This housing ends a robot's forearm and carries the bending wrist head. Datum: the wrist centre, x forward, y along the bending axis.

- Forearm joint at x = −164: Ø110 face, ten M6 screws on a 92 circle, a Ø6 dowel. A Ø66 spigot with an O-ring enters 20, and its Ø60 nose reaches x = −50.
- Reducer at y = −44: Ø118 flange, Ø84 spigot 3 long, twelve M4 screws on a 108 circle.
- Trunnion at y = 44: Ø34 spigot reaching in to y = 24, six M4 screws on a 46 circle.

Two bevel gears, 63 across, mesh inside in grease, which must be changeable. The swinging head leaves radii about y of 66 below y = −28 and 53 above −22, and a neck radius of 46. A drilled dot under the head, at x = 0 and y = −59, marks the zero of the bend and needs its fellow on this housing. The neck bends under 100 N m; the reducer peaks at 216 N m. Weight here costs payload. 200 a year.

The body is two crossed barrels: a neck along the forearm and a drum along the bending axis. That shape is hollow and has to be light, so it is a cored sand casting in A356, delivered in T6. At 200 a year a pattern pays and a die does not.

The neck is 87 outside, which leaves 2.5 to the head, and 68 inside, which clears the gears and the nose. Its wall of 9.5 suits the foundry, and 100 N m stresses it by only 100,000 / 40,500 = 2.5 MPa. The reducer's case is bolted to the body, so its peak torque bends the neck too: both together give 316,000 / 40,500 = 7.8 MPa, still little for A356 in T6.

The drum is Ø102 with a Ø76 room. On the reducer's side it widens to a Ø126 ring, 13 deep, to back the flange and its screws. The other side keeps a 9 mm wall for the trunnion.

Machining from three sides cuts the faces, registers and their threads. The Ø66 bore has a 30° lead-in for the O-ring. Two M10×1 ports, at top and bottom, fill and drain the grease. The outside is painted.

The part in CadQuery (millimetres):

```python
"""Wrist body."""

import math
import cadquery as cq

LEAD = 0.5  # lead-in chamfer
EDGE_BREAK, MOUTH_BREAK = 0.5, 0.3  # on the cut edges and the mouths of holes that a hand meets
RING_LEAD, RING_LEAD_ANGLE = 1.2, 30  # of a bore that an O-ring slides into
PITCH = {4: 0.7, 6: 1}
TAP_DRILL = {4: 3.3, 6: 5}
DRILL_POINT = 140
PORT = 10
FOREARM_PIN = 6
WITNESS = (3, 1)


def turn(points, plane):
    """Revolves a profile (r, z) about the Y of the plane; a third figure rounds that corner."""
    profile = cq.Workplane(plane).moveTo(*points[0])
    for before, p, after in zip(points, points[1:], points[2:] + points[:1]):
        if len(p) == 2:
            profile = profile.lineTo(*p)
            continue
        corner = cq.Vector(*p[:2])
        back = (cq.Vector(*before[:2]) - corner).normalized()
        ahead = (cq.Vector(*after[:2]) - corner).normalized()
        reach = p[2] / math.tan(back.getAngle(ahead) / 2)
        start, end = corner + back * reach, corner + ahead * reach
        profile = profile.lineTo(start.x, start.y).tangentArcPoint((end.x, end.y), relative=False)
    return profile.close().revolve(360, (0, 0, 0), (0, 1, 0))


def recess(d, mouth, floor, lead=LEAD, angle=45):
    """The profile of a bore from its chamfered mouth to a flat floor."""
    deep = math.copysign(lead / math.tan(math.radians(angle)), floor - mouth)
    return [(0, mouth), (d / 2 + lead, mouth), (d / 2, mouth + deep), (d / 2, floor), (0, floor)]


def drilled(places, d, depth, thread=0, threaded=0):
    """Cutters for like blind holes, on a workplane whose normal points into the metal."""
    r, proud = d / 2, 1.5
    if thread:
        mouth = [(0, -proud), (thread / 2, -proud), (thread / 2, threaded), (r, threaded)]
    else:
        mouth = [(0, -proud), (r, -proud)]
    point = r / math.tan(math.radians(DRILL_POINT / 2))
    cutter = turn([*mouth, (r, depth), (0, depth + point)], "XZ").val()
    return places.eachpoint(lambda loc: cutter.moved(loc), True)


def tapped(places, m, depth):
    return drilled(places, TAP_DRILL[m], depth + 3 * PITCH[m], m, depth)


COLLAR_R = 55
COLLAR_PCD = 92
COLLAR_SCREWS = 10
HOLDER_X = -164  # from the wrist centre
WRIST_NECK_R, BARREL_R, BARREL_Y, BARREL_ROOM, BODY_RING_R = 43.5, 51, (-44, 44), (38, 35), 63
HOLDER_BORE = 66
J5_SPIGOT = 84
J5_CASE_PCD = 108
J5_CASE_SCREWS = 12
TRUNNION_PILOT, TRUNNION_PCD, TRUNNION_SCREWS = 34, 46, 6

# Skin: the neck with its collar, and the barrel with its ring
neck = turn([
    (0, HOLDER_X),
    (COLLAR_R - EDGE_BREAK, HOLDER_X),
    (COLLAR_R, HOLDER_X + EDGE_BREAK),
    (COLLAR_R, -142, 10),
    (WRIST_NECK_R, -132, 12),
    (WRIST_NECK_R, 0),
    (0, 0),
], "ZX")
barrel = turn([
    (0, BARREL_Y[0]),
    (BODY_RING_R - MOUTH_BREAK, BARREL_Y[0]),  # the neck leaves no room for more
    (BODY_RING_R, BARREL_Y[0] + MOUTH_BREAK),
    (BODY_RING_R, BARREL_Y[0] + 13, 2),
    (BARREL_R, BARREL_Y[0] + 14, 3),
    (BARREL_R, BARREL_Y[1], 2),
    (0, BARREL_Y[1]),
], "XY")

# Rooms inside them
neck_room = turn([
    (0, HOLDER_X - 1),
    (HOLDER_BORE / 2 - 2.5, HOLDER_X - 1),
    (HOLDER_BORE / 2 - 2.5, -140),
    (HOLDER_BORE / 2 + 1, -136),
    (HOLDER_BORE / 2 + 1, -24, 4),
    (0, -24),
], "ZX")
barrel_room = turn([
    (0, BARREL_Y[0] - 1),
    (BARREL_ROOM[0], BARREL_Y[0] - 1),
    (BARREL_ROOM[0], BARREL_ROOM[1], 4),
    (14, BARREL_ROOM[1]),
    (14, BARREL_Y[1] + 1),
    (0, BARREL_Y[1] + 1),
], "XY")

body = neck.union(barrel).cut(neck_room.union(barrel_room))
body = body.cut(turn(recess(HOLDER_BORE, HOLDER_X, -134, RING_LEAD, RING_LEAD_ANGLE), "ZX"))
body = body.cut(turn(recess(J5_SPIGOT, BARREL_Y[0], BARREL_Y[0] + 4), "XY"))
body = body.cut(turn(recess(TRUNNION_PILOT, BARREL_Y[1], BARREL_ROOM[1] - 2), "XY"))

# Forearm screws, and the pin between two of them
collar_face = cq.Workplane("YZ", origin=(HOLDER_X, 0, 0))
body = body.cut(tapped(collar_face.polarArray(COLLAR_PCD / 2, 0, 360, COLLAR_SCREWS), 6, 18))
body = body.cut(drilled(collar_face.pushPoints([(0, -COLLAR_PCD / 2)]), FOREARM_PIN, 8))

# J5 case
ring_face = cq.Workplane("ZX", origin=(0, BARREL_Y[0], 0))
body = body.cut(tapped(ring_face.polarArray(J5_CASE_PCD / 2, 15, 360, J5_CASE_SCREWS), 4, 8))

# Trunnion, M4 through to the barrel's room
body = body.cut(
    cq.Workplane("XZ", origin=(0, BARREL_Y[1], 0))
    .polarArray(TRUNNION_PCD / 2, 30, 360, TRUNNION_SCREWS)
    .circle(4 / 2)
    .extrude(BARREL_Y[1] - BARREL_ROOM[1])
)

# Ports, through both walls of the barrel
body = body.cut(cq.Workplane("XY", origin=(0, 8, 0)).circle(PORT / 2).extrude(BARREL_R + 1.5, both=True))

# Zero mark
ring_bottom = cq.Workplane("XY", origin=(0, 0, -BODY_RING_R))
body = body.cut(drilled(ring_bottom.pushPoints([(0, BARREL_Y[0] + 5)]), *WITNESS))

result = body
```
